A bar that squares packs is moved by two racks. One shaft drives both, so that the bar stays parallel. All positions are from the shaft's middle.

- Gearmotor: hollow shaft, 20 mm bore, from −35 to +56 mm, with a 6 mm cross hole at +46 mm.
- Pinions: 20 mm bore, 40 mm pitch diameter, at ±340 mm. Their hubs have 6 mm cross holes at ±304 mm.
- Plain plastic bearings of 20.1 mm bore lie from 351 to 365 mm on each side.
- The motor gives up to 36 N m, half to each pinion, in both directions.
- The racks may differ by no more than 0.1 mm under that torque.
- Wet packs nearby, daily wiping, no grease.
- 175 shafts a year.

All neighbours are bored for a 20 mm shaft, so a plain bright bar passes through everything without a turned step. It is stainless 304, because it runs dry in plastic bearings in a wet place and rust would wear them.

The bar is sawn 730 mm long, flush with the outer ends of the bearings. Its ends have 0.5 mm lead-ins, so that they don't scrape the bores at assembly.

Three 6 mm cross holes take spring pins. Keyways would need milling, and the torque doesn't ask for them: 18 N m makes 16 × 18,000 / (π × 20³) = 11.5 MPa in the plain bar, and about four times that at a hole.

The motor's pin is off centre, so one side is 350 mm long to its pin and the other 258 mm. They twist by about 0.10 and 0.08 mm at the pitch circle. The racks differ by only about 0.03 mm.

CAD program (CadQuery, mm):

```python
"""Pinion shaft."""

import cadquery as cq

RACKS = (-340, 340)
SMALL_SHAFT_D = 20
LEAD_IN = 0.5
SMALL_GEAR_PIN = 46
PINION_PIN = 36

pin = RACKS[1] - PINION_PIN

# 18 N m: 45 MPa in the holes
holes = (
    cq.Workplane("XY")
    .pushPoints([(0, -pin), (0, SMALL_GEAR_PIN), (0, pin)])
    .circle(6 / 2)
    .extrude(SMALL_SHAFT_D, both=True)
)

result = (
    cq.Workplane("XZ")
    .circle(SMALL_SHAFT_D / 2)
    .extrude(RACKS[1] + 25, both=True)
    .faces("<Y or >Y")
    .edges()
    .chamfer(LEAD_IN)
    .cut(holes)
)
```
